- Moves the tie rods of a small vehicle's steering.
- Datum: the point on its own axis opposite the pinion.
- Pinion: module 2, 18 teeth, 20 degrees, 24 wide; its axis is 25 mm from this part's.
- Guides: two bronze bushes, 22 bore, each from 51 to 71 mm either side of datum.
- Ends: a ball joint with an M12 stud 16 long. Its stop face must meet the bush's outer face at 60 mm of travel, each way.
- A sealed bellows covers each end; air must pass from one to the other along this part.
- Load: 4.4 kN peak at the teeth.
- 120 a year.

The stops set the length: 71 to the bush's face plus 60 of travel is 131 each way, so 262 in all. The bushes set the diameter, 21.95. I turn it from 42CrMo4 bar and tap both ends M12, drilled 20 deep.

The pinion's 18 mm pitch radius puts the pitch line 7 mm from the rack's axis. I cut 25 tooth gaps; the last lies 75 mm out, so the mesh doesn't run out at 60. The teeth slide into the bushes, which is harmless, because the pinion pushes the rack onto its plain round back. They are about 17 mm wide at the pitch line, and 4.4 kN gives roughly 330 MPa at the root.

The flat at the tooth tips, 9 mm from the axis, runs from end to end. In each bush it leaves about 17 mm² open, and the bellows breathe through that.

The part in CadQuery (millimetres):

```python
"""Rack. Along z, with its teeth toward x; the inner ball joints screw into its ends.
The flat of the teeth's tips runs from end to end, so that air passes through the bushes from one bellows to the other."""

from math import radians, tan
import cadquery as cq

RACK_D = 22
RACK_BALL_X = 160
AXIAL_BACK = 29
RACK_TAP = 20
RACK_HALF, RACK_PITCH_LINE, RACK_GAPS = RACK_BALL_X - AXIAL_BACK, 7, 25
MODULE = 2
BACKLASH = 0.15
RACK_PROFILE = [(0, -RACK_HALF), (RACK_D / 2 - 1, -RACK_HALF), (RACK_D / 2 - 0.025, 1 - RACK_HALF), (RACK_D / 2 - 0.025, RACK_HALF - 1), (RACK_D / 2 - 1, RACK_HALF), (0, RACK_HALF)]
BOTH = (-1, 1)

pitch, flank = MODULE * radians(180), tan(radians(20))
root, tip, half = RACK_PITCH_LINE - 1.25 * MODULE, RACK_PITCH_LINE + MODULE, pitch / 4 + BACKLASH / 2

rack = cq.Workplane("XZ").polyline(RACK_PROFILE).close().revolve(360, (0, 0, 0), (0, 1, 0))
rack = rack.cut(
    cq.Workplane("XY").box(RACK_D - tip, 2 * RACK_D, 2 * RACK_HALF, centered=(False, True, True)).translate((tip, 0, 0))
)

gap = [(x, way * (half + (x - RACK_PITCH_LINE) * flank)) for x, way in ((root, -1), (tip + 1, -1), (tip + 1, 1), (root, 1))]
gaps = cq.Sketch().rarray(1, pitch, 1, RACK_GAPS).polygon(gap + gap[:1])
rack = rack.cut(cq.Workplane("XZ").placeSketch(gaps).extrude(RACK_D, both=True))

for end in BOTH:
    rack = rack.cut(cq.Workplane("XY", origin=(0, 0, end * RACK_HALF)).circle(12 / 2).extrude(-end * RACK_TAP))

result = rack
```
